This rotor lifts a quarter of a 30 g indoor toy quadcopter: 0.074 N in hover and at least 0.092 N at full throttle, turning anticlockwise seen from above. It mounts on a plain 0.8 mm motor shaft that stands 4.5 mm out of the motor's front face. Measured from that face, a boss 2.2 mm across rises 0.5 mm, the motor's mount ends 1 mm below, and a fixed guard lies 7.5 mm above; walls stand 15 mm from the axis. The motor gives 0.5 mN m, runs at about 46,000 rpm at full throttle on 3.7 V and could never pass 95,000, even unloaded on a full battery. Crashes into furniture are normal. Rotors of the opposite hand are on the same bench, so the assembler must be able to tell this one at a glance. 200,000 are needed a year.

With walls at 15 mm, I take a tip radius of 13.5 mm. Three blades twist from about 30° at the hub to 18° at the tip. They are cambered aerofoils, 0.85 mm thick at the root and 0.7 mm at the tip, with thinner edges, all measured parallel to the shaft. Thinner blades would fly better but are harder to fill.

PP is light, and it bends in a crash where a stiffer plastic chips. At 46,000 rpm a blade of about 0.035 g, centred near 7.5 mm, pulls 6 N on some 1.6 mm² of root: under 4 MPa. Even 95,000 rpm gives about 16 MPa, below PP's yield near 30.

The hub is 2.8 mm across and 5.5 mm high. Set 0.9 mm above the motor's face, it clears the boss by 0.4 mm and the guard by 1.1 mm. Its bore takes 3.6 mm of shaft. Three flats on 0.75 mm inside the 0.85 mm bore crush onto the shaft, which forgives more variation than a plain round press fit. A small pip on each blade marks the hand.

The part in CadQuery (millimetres):

```python
"""Anticlockwise propeller, with z = 0 at the underside of its hub, 0.9 mm above the motor's front face, and +z up.

MOTOR_FACE and HUB_Z are heights in the whole quadcopter; only their difference counts here.
"""

import math
import cadquery as cq

DRAFT = 1
SHUT_DRAFT = 3
LEAD_ANGLE = 40
UP, DOWN = 1, -1
LEAD_IN = 0.3
PIP_D, PIP_H, PIP_R = 0.8, 0.25, 4.7  # a pip on each blade marks the anticlockwise propeller
MOTOR_FACE = 19
SHAFT_OUT = 4.5
HUB_Z, HUB_D, HUB_H = 19.9, 2.8, 5.5
NUB_D, NUB_H = 1.8, 0.6
HUB_BORE_D, HUB_GRIP_D, HUB_BORE_L = 0.85, 0.75, MOTOR_FACE + SHAFT_OUT - HUB_Z  # three flats in the bore crush on the 0.8 shaft
BLADES = 3
BLADE_OUTLINE = [(0.7, 1, 0), (13.1, 2.4, 1.5), (13.6, -1.2, 1.3), (6.8, -5.4, 2.5), (0.7, -0.8, 0)]  # along, across, corner radius
BLADE_Z, BLADE_CAMBER = 3.7, 0.02  # the middle sheet sags by so much times the square of the way across
BLADE_TWIST = (-0.5, 32), (15, 16)  # radius and angle at root and tip
BLADE_SECTIONS = [(0.5, -1.2, 1.2, 0.85), (3.8, -3.4, 1.5, 0.85), (7.1, -5.2, 1.9, 0.85), (10.4, -3.7, 2.3, 0.8), (13.7, -1.6, 2.6, 0.7)]
AEROFOIL, BLADE_EDGE = [(0, 0), (0.25, 0.85), (0.6, 1), (0.9, 0.6), (1, 0)], 0.25  # share of the chord from the trailing edge, share of the swell


def slope(angle):
    return math.tan(math.radians(angle))


def post(d, start, end, draft=DRAFT):
    """A round boss or core pin that narrows from start to end."""
    height = abs(end - start)
    way = UP if end > start else DOWN
    cone = cq.Solid.makeCone(d / 2, d / 2 - height * slope(draft), height, cq.Vector(0, 0, start), cq.Vector(0, 0, way))
    return cq.Workplane(obj=cone)


def blade_height(radius, across):
    """Height of the cambered and twisted middle sheet of an anticlockwise blade along +x."""
    (root, steep), (tip, flat) = BLADE_TWIST
    pitch = slope(steep) + (slope(flat) - slope(steep)) * (radius - root) / (tip - root)
    return BLADE_Z + pitch * across - BLADE_CAMBER * across**2


def blade_stock():
    """A loft through the aerofoil sections, a little wider than the blade's outline."""
    sections = []
    for radius, trailing, leading, thickness in BLADE_SECTIONS:
        stations = [(trailing + share * (leading - trailing), BLADE_EDGE + swell * (thickness - BLADE_EDGE)) for share, swell in AEROFOIL]
        back, face = ([(y, blade_height(radius, y) + side * t / 2) for y, t in stations] for side in (UP, DOWN))
        section = (
            cq.Workplane("YZ", origin=(radius, 0, 0))
            .spline(face)
            .lineTo(*back[-1])
            .spline(back[-2::-1], includeCurrent=True)
            .close()
        )
        sections.append(section.val())
    return cq.Workplane(obj=cq.Solid.makeLoft(sections))


blade = (
    cq.Workplane("XY", origin=(0, 0, -HUB_H))
    .polyline([(x, y) for x, y, _ in BLADE_OUTLINE[::-1]])
    .close()
    .extrude(3 * HUB_H)
)
for x, y, radius in BLADE_OUTLINE:
    if radius:
        blade = blade.edges(cq.selectors.NearestToPointSelector((x, y, HUB_H / 2))).fillet(radius)
blade = blade.intersect(blade_stock())
blade = blade.union(post(PIP_D, BLADE_Z, BLADE_Z + 3 * PIP_H, SHUT_DRAFT).translate((PIP_R, 0, 0)))

propeller = (
    post(HUB_D, BLADE_Z, 0)
    .union(post(HUB_D, BLADE_Z, HUB_H - NUB_H))
    .union(post(NUB_D, HUB_H - NUB_H, HUB_H, SHUT_DRAFT))
)
for i in range(BLADES):
    propeller = propeller.union(blade.rotate((0, 0, 0), (0, 0, 1), i * 360 / BLADES))
propeller = propeller.edges(">Z").fillet(NUB_H / 2)

grip = cq.Workplane("XY").polygon(BLADES, HUB_GRIP_D / math.cos(math.pi / BLADES)).extrude(HUB_BORE_L)
bore = cq.Workplane("XY").circle(HUB_BORE_D / 2).extrude(HUB_BORE_L).intersect(grip)
propeller = propeller.cut(bore).cut(post(HUB_BORE_D + LEAD_IN, 0, LEAD_IN, LEAD_ANGLE))

result = propeller
```
